In a pool robot's canister, fine sand gathers in a bottomless cup that stands on the canister's hinged door. This seal keeps the sand and the cup's water apart from the coarse side until the door is opened.

- Cup's foot: a flat ring, 84 mm inside and 88.6 mm outside.
- Door: flat floor, 3.8 mm under the foot when latched. The flat is free between diameters of 76 and 98 mm.
- The door may sag by about 1 mm when the full canister is lifted, and may sit up to 1.5 mm off centre.
- The seal stays on the door as it swings, and is pressed afresh at every emptying.
- The latch is closed by one hand, so the seal must be soft.
- Chlorinated water up to 35 °C, and sand.

The seal has to follow a gap that grows from 3.8 to nearly 5 mm, under a door that one hand can latch. Solid rubber would be too stiff for that. Closed-cell EPDM sponge is soft, springs back and stands chlorine.

I take it 6 mm thick. Latched, it is squeezed by 2.2 mm, or 37%, and with the door sagging by 1 mm there are still 1.2 mm left.

The ring is 80 mm inside and 93 mm outside. That leaves 2 mm inside the cup's foot and 2.2 mm outside it, so a door 1.5 mm off centre still puts the whole foot on sponge.

A plain flat ring needs no mould: it is cut from sheet on a steel-rule die. An adhesive back holds it on the door.

The model, in OpenSCAD:

```openscad
// Cup seal.

$fn = 192;

door_foam = 6;
cup_foot_r = 42;

inner = 2 * cup_foot_r - 4;
outer = 2 * cup_foot_r + 9;
t = door_foam;
eps = 0.01;

difference() {
    cylinder(d = outer, h = t);
    translate([0, 0, -eps])
        cylinder(d = inner, h = t + 2 * eps);
}
```
